Please design the head for the adjustable handle of a bolt cutter. From the centre bolt (7.9 mm shank), x runs outward and y toward the jaws.

- The other handle's fork, 8.3 mm wide and 10 mm deep from the bolt, takes this head at the datum.
- A channel-shaped arm, 10.3 mm wide inside, straddles the head and swings on a 6 mm rivet at (24.1, -37.5). It points toward the jaws, leaning outward by 2.5°.
- An M6 screw in the arm, 27 mm along from the rivet, pushes square to the arm on this head with 9.8 kN in the rated cut, and with up to 18 kN when the cut is made at the tips of the jaws. Its tip is 9.3 mm inward of the arm's centre line.
- An M6 lock screw, 9 mm along, pulls the arm toward the head.
- The handle is 19.05 × 1.8 mm tube, mouth at (25.4, -52), splayed outward by 4.6°. It takes 500 N, 237 mm from its mouth, and must not work loose.
- The handles stop against each other on the mid-line, at y = -43.

60,000 a year, outdoors.

Three thicknesses follow from the neighbours. The tongue is 8 mm, for the 8.3 mm fork. The seat under the arm is 10 mm, for the 10.3 mm channel, and leaves 2 mm of wall on each side of the lock screw's M6 thread. The rest is 14 mm, sunk to a 7 mm web on the flank.

C45 is drop forged, milled on both sides, reamed, turned, tapped in a jig, toughened to 35 HRC and painted.

The adjusting screw needs a square landing, so a flat is milled parallel to the arm, 9.3 mm inward of its centre line. It starts 23 mm along from the rivet and takes the whole tip. The rivet hole is 6.1 mm, so the arm can swing.

For the tube there is a 47 mm stub, turned to 15.1 mm, with a 2 mm root radius for the 119 N·m from the hand. Its two flats stand further apart toward the end, which locks a crimped tube. A lug milled flat on the mid-line forms the stop.

The part in FreeCAD (millimetres):

```python
"""Adjuster head."""

import FreeCAD as App
import Part
from FreeCAD import Vector
from math import acos, atan2, copysign, cos, hypot, pi, radians, sin, tan

TAIL_X, TAIL_Y = 26, 6  # the bolt at the arm's far end, which joins it to the jaw
HINGE_D = 8
TONGUE_T = 8
EYE_R = 9.2
DRAFT, EDGE_R, WEB_R = 7, 1.5, 1  # all forgings; their outlines run anticlockwise round circles (x, y, r), and a negative r is a hollow
SCREW_D, SCREW_PITCH = 6, 1  # M6, the lock screw
HEAD_T = 14
WEB_T = 7
BOSS_SLOPE = 15
LUG_Y = -43
LUG_R = 3.6
SLOT_DEEP, TONGUE_R = 10, 7.7  # from the centre bolt to the bottom of the fork, and the tongue's bearing face
ADJUSTER_OUTLINE = [(0, 0, EYE_R), (0.5, -13.3, -3.6), (2.5, -36, -3), (0, LUG_Y, LUG_R), (9.3, -52.7, -6), (18.7, -56.5, 3), (32.7, -55.5, 3),
                    (32, -50, 3), (40, -39.5, -10), (24.1, -37.5, 5.7), (25, -25.5, 3), (20.7, -19.3, -3), (13.2, -5.5, 5)]
FLANK, FLANK_SLOPE = [(-12, 12, 3), (-12, -52, 3), (5.3, -52, 3), (12.8, -4.5, -4.5), (22, 3, 3), (22, 12, 3)], 42
ARM_L = 43.5
ARM_LEAN = 2.5
SEAT_T = 10
SEAT_R, PAD_Y, PAD_R = 9.3, 23, 6.35  # the seat of the arm, and the flat that the adjusting screw bears on
RIVET_HOLE = 6.1
LOCK_Y = 9
LOCK_TAP_X = -8
LOCK_DRILL_X = -10
MOUTH_X, MOUTH_Y, SPLAY = 25.4, -52, 4.6
STUB_D, STUB_L, LEAD_D, LEAD_L = 15.1, 47, 13, 3  # turned: its round sides carry the hand's moment
STUB_FLATS, FLAT_SLOPE = 11.5, 1.8  # forged, and fuller toward the end, so that the crimp locks
STUB_STOCK, NOSE_D, NOSE_H = 1, 12, 1
SEAM = 0.4
ROOT_R = 2
COLLAR = [(-12, 44, 23, -9.5), (-5, 28, 16, -3.2), (-SEAM, 20.4, 14.6, 0), (1, STUB_D + 2 * STUB_STOCK, STUB_FLATS, 0)]  # ovals: distance, width, height, offset across
X, Y, Z = Vector(1, 0, 0), Vector(0, 1, 0), Vector(0, 0, 1)
HANDLE = App.Placement(Vector(MOUTH_X, MOUTH_Y, 0), App.Rotation(Z, SPLAY)).toMatrix()
ARM = App.Placement(Vector(TAIL_X, TAIL_Y, 0), App.Rotation(Z, -ARM_LEAN)).multiply(
    App.Placement(Vector(0, -ARM_L, 0), App.Rotation())
).toMatrix()


def outline(circles, z=0):
    """A wire, at this height, of these circles and the tangents between them."""
    following = circles[1:] + circles[:1]
    outs = []
    for a, b in zip(circles, following):
        dx, dy = b[0] - a[0], b[1] - a[1]
        outs.append(atan2(dy, dx) - acos((a[2] - b[2]) / hypot(dx, dy)))

    def point(circle, angle):
        x, y, r = circle
        return Vector(x + r * cos(angle), y + r * sin(angle), z)

    edges = []
    for a, b, before, after in zip(circles, following, outs[-1:] + outs[:-1], outs):
        turn = (after - before) % copysign(2 * pi, a[2])
        edges.append(Part.Arc(point(a, before), point(a, before + turn / 2), point(a, after)).toShape())
        edges.append(Part.LineSegment(point(a, after), point(b, after)).toShape())
    return Part.Wire(edges)


def drafted(circles, z, height, slope):
    """A solid that rises from this outline and narrows by the slope."""
    inset = height * tan(radians(slope))
    top = [(x, y, r - inset) for x, y, r in circles]
    return Part.makeLoft([outline(circles, z), outline(top, z + height)], True, True)


def edges_at(shape, z):
    """The edges centred on this height."""
    return [edge for edge in shape.Edges if abs(edge.CenterOfMass.z - z) < 0.01]


def forged_half(circles, thickness):
    half = drafted(circles, 0, thickness / 2, DRAFT)
    return half.makeFillet(EDGE_R, edges_at(half, thickness / 2))


def sunk(circles, slope):
    """What the die sinks into a head, down to its web."""
    panel = drafted(circles, WEB_T / 2, (HEAD_T - WEB_T) / 2 + 0.2, -slope)
    return panel.makeFillet(EDGE_R, edges_at(panel, WEB_T / 2))


def collar():
    """The head's blend into the tube."""
    ovals = []
    for along, width, height, x in COLLAR:
        reach = (width - height) / 2
        ovals.append(outline([(x - reach, 0, height / 2), (x + reach, 0, height / 2)], along))
    return Part.makeLoft(ovals, True, True).rotated(Vector(), X, 90)


def flatted(profile):
    """A round bar through these (distance from the mouth, diameter), with the stub's two flats."""
    (start, _), (end, _) = profile[0], profile[-1]
    points = [Vector(0, -start, 0), Vector(0, -end, 0)]
    points += [Vector(d / 2, -along, 0) for along, d in reversed(profile) if d]
    bar = Part.Face(Part.makePolygon(points + points[:1])).revolve(Vector(), Y, 360)
    reach = 2 * STUB_L
    rise = reach * tan(radians(FLAT_SLOPE))
    thin, thick = STUB_FLATS / 2 - rise, STUB_FLATS / 2 + rise
    corners = [
        Vector(-STUB_D, y, z)
        for y, z in [(reach, -thin), (reach, thin), (-reach, thick), (-reach, -thick)]
    ]
    flats = Part.Face(Part.makePolygon(corners + corners[:1])).extrude(Vector(2 * STUB_D, 0, 0))
    return bar.common(flats)


def with_stub(body, mouth):
    """A forged head whose end runs into the oval of the tube, and on as the stub."""
    rough = STUB_D + 2 * STUB_STOCK
    width, length = COLLAR[-2][1] + 5, -2 * COLLAR[0][0]
    cut = Part.makeBox(width, length, 2 * HEAD_T, Vector(-width / 2, -length / 2, -HEAD_T)).cut(collar())
    stub = flatted([(-SEAM - 1, rough), (STUB_L - LEAD_L, rough), (STUB_L, NOSE_D), (STUB_L + NOSE_H, 0)])
    return body.cut(cut.transformed(mouth)).fuse(stub.transformed(mouth))


def stub_turning():
    """What the lathe takes off a stub."""
    root = Vector(STUB_D / 2 + ROOT_R, SEAM - ROOT_R, 0)
    arc_start = root + Vector(0, ROOT_R, 0)
    arc_middle = root + Vector(-ROOT_R * cos(pi / 4), ROOT_R * sin(pi / 4), 0)
    arc_end = root + Vector(-ROOT_R, 0, 0)
    arc = Part.Arc(arc_start, arc_middle, arc_end).toShape()
    rest = Part.makePolygon([
        arc_end,
        Vector(STUB_D / 2, LEAD_L - STUB_L, 0),
        Vector(LEAD_D / 2, -STUB_L, 0),
        Vector(STUB_D, -STUB_L, 0),
        Vector(STUB_D, SEAM, 0),
        arc_start,
    ])
    return Part.Face(Part.Wire([arc] + rest.Edges)).revolve(Vector(), Y, 360)


def adjuster_head_half():
    half = forged_half(ADJUSTER_OUTLINE, HEAD_T)
    panel = sunk(FLANK, FLANK_SLOPE)
    skins = [half.Shells[0], panel.Shells[0]]

    def on_rim(edge):
        """Whether the edge is one where the panel breaks out of the half."""
        middle = Part.Vertex(edge.valueAt((edge.FirstParameter + edge.LastParameter) / 2))
        return all(middle.distToShape(skin)[0] < 1e-3 for skin in skins)

    boss_h = (TONGUE_T - WEB_T) / 2
    boss = Part.makeCone(TONGUE_R, TONGUE_R - boss_h * tan(radians(BOSS_SLOPE)), boss_h, Vector(0, 0, WEB_T / 2))
    head = half.cut(panel)
    return head.makeFillet(WEB_R, [edge for edge in head.Edges if on_rim(edge)]).fuse(boss)


seat = Part.makeBox(4 * SEAT_R, 1.5 * ARM_L, HEAD_T, Vector(-SEAT_R, -SEAT_R, SEAT_T / 2))
seat = seat.makeFillet(SEAT_R, edges_at(seat, (SEAT_T + HEAD_T) / 2)).transformed(ARM)
fork = Part.makeCylinder(SLOT_DEEP, HEAD_T, Vector(0, 0, TONGUE_T / 2))
half = adjuster_head_half().cut(seat).cut(fork)

head = half.fuse(half.mirror(Vector(), Z)).removeSplitter()
head = with_stub(head, HANDLE).cut(stub_turning().transformed(HANDLE))

through = Vector(0, 0, 2 * HEAD_T)
pad_x = PAD_R - SEAT_R
pad = Part.Face(outline([(pad_x, PAD_Y, PAD_R), (pad_x, 2 * ARM_L - PAD_Y, PAD_R)], -HEAD_T)).extrude(through)
lug = Part.makeBox(2 * LUG_R, 4 * LUG_R, 2 * HEAD_T, Vector(-2 * LUG_R, LUG_Y - 2 * LUG_R, -HEAD_T))
hinge = Part.makeCylinder(HINGE_D / 2, 2 * HEAD_T, Vector(0, 0, -HEAD_T))
rivet = Part.makeCylinder(RIVET_HOLE / 2, 2 * HEAD_T, Vector(0, 0, -HEAD_T))
head = head.cut(pad.transformed(ARM)).cut(lug).cut(hinge).cut(rivet.transformed(ARM))

for d, x in (SCREW_D, LOCK_TAP_X), (SCREW_D - SCREW_PITCH, LOCK_DRILL_X):
    lock = Part.makeCylinder(d / 2, 2 * SEAT_R, Vector(x, LOCK_Y, 0), X)
    head = head.cut(lock.transformed(ARM))

result = head.removeSplitter()
Part.show(result)
```
